The base carries everything in a robot vacuum's emptying tower. Positions (x, y) are from the docked robot's axis, y backward; z is from the floor.

- Dust inlet: seal with a 24 × 21 bore and a 27.3 × 24.3 spigot at x 54, z 27, seated at y 173.5.
- Riser: 32 mm tube at (54, 260), foot at z 42. The way between must be clearable.
- Blower housing: 1.2 kg, foot at z 68, three screws at radius 44 about (−20, 243), at 90°, 210° and 330° from +x.
- Control board: z 44, holes at (−12 ± 29.5, 196 ± 11.5).
- Mains units: z 15.5, screws at (−73, 253), (1, 253), (16, 235), (16, 277).
- Front panel: screws at x ±62.7, z 83, against a face that leans back 0.55° from y 186 at the base's floor, so y 186.7 there. Charging pins with 4.6 mm tails spring against the same plane at z 67.
- Cord bush: 12 mm hole at x 48, y 305, z 24, wired before the shell goes on.
- Shell: 183 wide, 2.9 thick, lowered over it. Shell and bag chamber rest on the blower housing and are screwed to it, so the housing's three seats bear most of the tower's 3 kg.
- Four feet, 10 × 3.
- Must resist flame. 60,000 a year.

So many seats at fixed heights belong in one moulding; brackets would each add screws and error. Mains runs across it, so it is flame-retardant ABS.

A 2.5 mm floor with a low rim follows the shell and panel. The dust channel is moulded into it and open below, about 33 mm wide and high inside, larger than the inlet. The mould's core draws straight down, and a separate cover from below lets a clog be cleared. A socket 12 mm deep takes the riser.

Blower and board stand on hollow posts, 10.6 mm at the foot with walls of about 1.6 mm. Solid posts that size would sink and cool slowly. Only the top 8 mm or so is solid, for the screw.

The panel's uprights are L-shaped, which stiffens them against the springs and the docking robot. Holes in them guide the pins' tails.

The cord's bush sits in a tab of its own, so the shell lifts off without disturbing the mains.

CAD program (CadQuery, mm):

```python
"""Tower base."""

import cadquery as cq
from math import cos, hypot, radians, sin, sqrt, tan

WALL = 2.5
THIN = 2.0
DRAFT = 1.0
DEEP = 0.55
FILLET = 1.0
ROOT = 0.5
PILOT, CLEAR, BOSS = 2.3, 3.3, 6.2  # thread-forming screw 2.9
POST = 10.6  # foot of a hollow post
CONTACT_ANGLE = 21.7
CONTACT_Z = 67.0
CONTACT_R = 165.0
PORT_X, PORT_Z, PORT_SIZE = 54.0, 27.0, (23.0, 20.0)
TOWER_X, TOWER_Y, TOWER_CORNER = 91.5, (132.5, 305.5), 28.0
SHELL_WALL = 2.9
PANEL_R = 173.0
PANEL_CORNER = 19.0
PANEL_CORNER_X = 72.1912  # centre of the panel's round corners
PIN_D = 9.0
PIN_X = (CONTACT_R + PIN_D / 2) * sin(radians(CONTACT_ANGLE))
UPRIGHT_Y = (186.0, 189.4)
PANEL_SCREW_Z = 83.0
BASE_Z = 6.0
BASE_TOP = BASE_Z + WALL
FEET = [(-81, 186), (-68, 286), (66, 292), (81, 186)]
CHANNEL_W, CHANNEL_Y, CHANNEL_TOP = 38.0, (173.5, 281.0), 42.0
CHANNEL_SCREWS = [(29.5, 198), (29.5, 255), (78.5, 200), (78.5, 255)]
RISER_AT = (PORT_X, 260.0)
RISER_D = 32.0
BLOWER_AT = (-20.0, 243.0)
CAN_Z = 68.0
CAN_POST_R = 44.0
CAN_POST_ANGLES = (90, 210, 330)
STATION_BOARD_AT = (-12.0, 196.0)
STATION_BOARD_Z = 44.0
STATION_BOARD_HOLES = [(-29.5, -11.5), (29.5, -11.5), (-29.5, 11.5), (29.5, 11.5)]
SUPPLY_AT, SUPPLY_EARS, RELAY_AT, RELAY_EARS = (-36.0, 253.0), [(-37, 0), (37, 0)], (16.0, 256.0), [(0, -21), (0, 21)]
CORD_AT = (48.0, 24.0)
CORD_TAB = 11.0


def lean(height, angle=DEEP):
    return height * tan(radians(angle))


def polar(r, angle, about=(0, 0)):
    return (about[0] + r * cos(radians(angle)), about[1] + r * sin(radians(angle)))


def about(centre, offsets):
    return [(centre[0] + x, centre[1] + y) for x, y in offsets]


def circles(d, places):
    return cq.Workplane("XY").pushPoints(places).circle(d / 2)


def prism(sketch, a, b, draft=DRAFT):
    """The sketch extruded from a to b; it narrows toward b by the draft."""
    solid = sketch.extrude(abs(b - a), taper=draft)
    if b < a:
        solid = solid.mirror("XY")
    return solid.translate((0, 0, a))


def level(z):
    """The edges that lie at a height."""
    return cq.selectors.BoxSelector((-200, 0, z - 0.1), (200, 400, z + 0.1), boundingbox=True)


def blunt(channel, r):
    """The channel with its top edges and front corners rounded."""
    return (
        channel.edges()
        .filter(lambda e: e.Center().z > 35 or (e.Center().z > 15 and e.Center().y < 200))
        .fillet(r)
    )


def flared(solid, foot, r):
    """A wall, rib or post with a radius toward the face that it stands on."""
    ground = cq.Workplane("XY").box(1000, 1000, 1).translate((0, 0, foot - 0.5))
    return ground.union(solid).edges(level(foot)).fillet(r).cut(ground)


def posts(body, places, foot, top, crown, hole):
    """Posts on a floor, cored from below up to a crown that has the screw's hole."""
    return (
        body.union(prism(circles(POST, places), foot + 1, top, 0.65))
        .cut(prism(circles(POST - 2 * 1.6, places), foot, top - crown, 0.65))
        .cut(prism(circles(hole, places), top, top - crown, 0.7))
    )


def plan(inset):
    """The floor's plan: it follows shell and panel all round."""
    gap = SHELL_WALL + 0.2 + lean(BASE_Z + 8) + inset
    side, back, r_back = TOWER_X - gap, TOWER_Y[1] - gap, TOWER_CORNER - gap
    r_front = PANEL_R + WALL + 0.35 + inset
    r_corner = PANEL_CORNER - WALL - 0.35 - inset
    r_side = 12 - inset  # eases the corner into the side

    # centres of the corner and of the easing arc
    cx = PANEL_CORNER_X
    cy = sqrt((r_front + r_corner) ** 2 - cx**2)
    ex = side - r_side
    ey = cy - sqrt((r_corner - r_side) ** 2 - (ex - cx) ** 2)

    k = r_front / hypot(cx, cy)
    x1, y1 = cx * k, cy * k
    k = r_corner / (r_corner - r_side)
    x2, y2 = cx + (ex - cx) * k, cy + (ey - cy) * k
    return (
        cq.Workplane("XY")
        .moveTo(-x1, y1)
        .radiusArc((x1, y1), r_front)
        .radiusArc((x2, y2), -r_corner)
        .radiusArc((side, ey), -r_side)
        .lineTo(side, back - r_back)
        .radiusArc((side - r_back, back), -r_back)
        .lineTo(r_back - side, back)
        .radiusArc((-side, back - r_back), -r_back)
        .lineTo(-side, ey)
        .radiusArc((-x2, y2), -r_side)
        .radiusArc((-x1, y1), -r_corner)
        .close()
    )


def channel_plan(inset):
    x0, x1 = PORT_X - CHANNEL_W / 2 + inset, PORT_X + CHANNEL_W / 2 - inset
    y0, y1 = CHANNEL_Y[0] + inset, CHANNEL_Y[1] - inset
    r = 12 - inset
    return (
        cq.Workplane("XY")
        .moveTo(x0, y0)
        .lineTo(x1, y0)
        .lineTo(x1, y1 - r)
        .radiusArc((x1 - r, y1), -r)
        .lineTo(x0 + r, y1)
        .radiusArc((x0, y1 - r), -r)
        .close()
    )


UNIT_Z, CORD_Y = BASE_TOP + 7, TOWER_Y[1] - lean(CORD_AT[1] - 8)

top = BASE_TOP
can_posts = [polar(CAN_POST_R, a, BLOWER_AT) for a in CAN_POST_ANGLES]
board_posts = about(STATION_BOARD_AT, STATION_BOARD_HOLES)
unit_screws = about(SUPPLY_AT, SUPPLY_EARS) + about(RELAY_AT, RELAY_EARS)

base = prism(plan(0), BASE_Z, BASE_Z + 8, DEEP).cut(prism(plan(THIN), BASE_Z + 8, top))
base = posts(base, can_posts, BASE_Z, CAN_Z, 8, PILOT)
base = posts(base, board_posts, BASE_Z, STATION_BOARD_Z, 8.5, PILOT)
base = base.edges(level(top)).fillet(FILLET)

# clears the inlet's seal
seal = (
    cq.Workplane("XY", origin=(PORT_X, 150, BASE_Z + 6))
    .box(CHANNEL_W - 2, CHANNEL_Y[0] + 2 - 150, 2, centered=(True, False, False))
)
base = base.cut(seal).union(prism(circles(12, FEET), BASE_Z, 3))

# the cord's bush sits in a tab, so that the mains is wired before the shell goes on
tab = (
    cq.Workplane("XY", origin=(CORD_AT[0], 0, 0))
    .polyline(
        [
            (-CORD_TAB, CORD_Y - 11),
            (2.2 - CORD_TAB, CORD_Y - 11),
            (2.2 - CORD_TAB, CORD_Y - 3.2),
            (CORD_TAB - 2.2, CORD_Y - 3.2),
            (CORD_TAB - 2.2, CORD_Y - 11),
            (CORD_TAB, CORD_Y - 11),
            (CORD_TAB, CORD_Y + 0.1),
            (-CORD_TAB, CORD_Y + 0.1),
        ]
    )
    .close()
)
bush = cq.Workplane("XZ", origin=(0, CORD_Y - 4, 0)).pushPoints([CORD_AT]).circle(6).extrude(-5)
base = base.union(prism(tab, BASE_Z, CORD_AT[1] + CORD_TAB, DEEP)).cut(bush)

# dust channel, open below, with the riser's socket
channel = prism(channel_plan(lean(WALL)), top, CHANNEL_TOP, DEEP)
base = base.union(flared(blunt(channel, WALL), top, FILLET))
base = base.union(prism(circles(RISER_D + 4.8, [RISER_AT]), CHANNEL_TOP - WALL, CHANNEL_TOP + 12))

# uprights for the panel and the pins' springs
angle = (
    cq.Workplane("XY")
    .moveTo(PIN_X - 10, UPRIGHT_Y[0])
    .lineTo(PIN_X + 13, UPRIGHT_Y[0])
    .lineTo(PIN_X + 13, UPRIGHT_Y[1])
    .lineTo(PIN_X - 7 + FILLET, UPRIGHT_Y[1])
    .radiusArc((PIN_X - 7, UPRIGHT_Y[1] + FILLET), FILLET)
    .lineTo(PIN_X - 7, UPRIGHT_Y[1] + 6)
    .lineTo(PIN_X - 10, UPRIGHT_Y[1] + 6)
    .close()
)
angle = flared(prism(angle, top, PANEL_SCREW_Z - 5, DEEP), top, FILLET)
upright_y = (UPRIGHT_Y[0] + UPRIGHT_Y[1]) / 2
uprights = (
    cq.Workplane("XY")
    .pushPoints([(PIN_X + 1.5, upright_y), (-PIN_X - 1.5, upright_y)])
    .rect(23, UPRIGHT_Y[1] - UPRIGHT_Y[0])
)
base = (
    base.union(angle)
    .union(angle.mirror("YZ"))
    .union(prism(uprights, top, PANEL_SCREW_Z + 6, DEEP))
)

bosses = prism(circles(BOSS, unit_screws + CHANNEL_SCREWS), top, UNIT_Z)
base = base.union(flared(bosses, top, ROOT))
base = base.cut(prism(circles(8, FEET), top, 3 + THIN))

room = prism(channel_plan(WALL), BASE_Z, CHANNEL_TOP - WALL, DEEP)
base = (
    base.cut(blunt(room, FILLET))
    .cut(prism(circles(RISER_D + 0.4, [RISER_AT]), CHANNEL_TOP + 12, CHANNEL_TOP, 0.8))
    .cut(prism(circles(RISER_D - 3, [RISER_AT]), CHANNEL_TOP - WALL, CHANNEL_TOP, 0))
)

# holes for thread-forming screws, drafted from the mouth
base = base.cut(prism(circles(PILOT, unit_screws), UNIT_Z, BASE_Z, 0.7))
base = base.cut(prism(circles(PILOT, CHANNEL_SCREWS), BASE_Z, UNIT_Z, 0.7))

port = (
    cq.Workplane("XZ", origin=(PORT_X, CHANNEL_Y[0] - 1, PORT_Z))
    .rect(PORT_SIZE[0] + 4, PORT_SIZE[1] + 4)
    .extrude(-4)
    .edges("|Y")
    .fillet(4)
)
pins = (
    cq.Workplane("XZ", origin=(0, UPRIGHT_Y[0], 0))
    .pushPoints([(PIN_X, CONTACT_Z), (-PIN_X, CONTACT_Z)])
    .circle(4.9 / 2)
    .extrude(UPRIGHT_Y[0] - UPRIGHT_Y[1])
)
panel_screws = (
    cq.Workplane("XZ", origin=(0, UPRIGHT_Y[0], 0))
    .pushPoints([(PIN_X, PANEL_SCREW_Z), (-PIN_X, PANEL_SCREW_Z)])
    .circle(CLEAR / 2)
    .extrude(UPRIGHT_Y[0] - UPRIGHT_Y[1])
)

result = base.cut(port).cut(pins).cut(panel_screws)
```
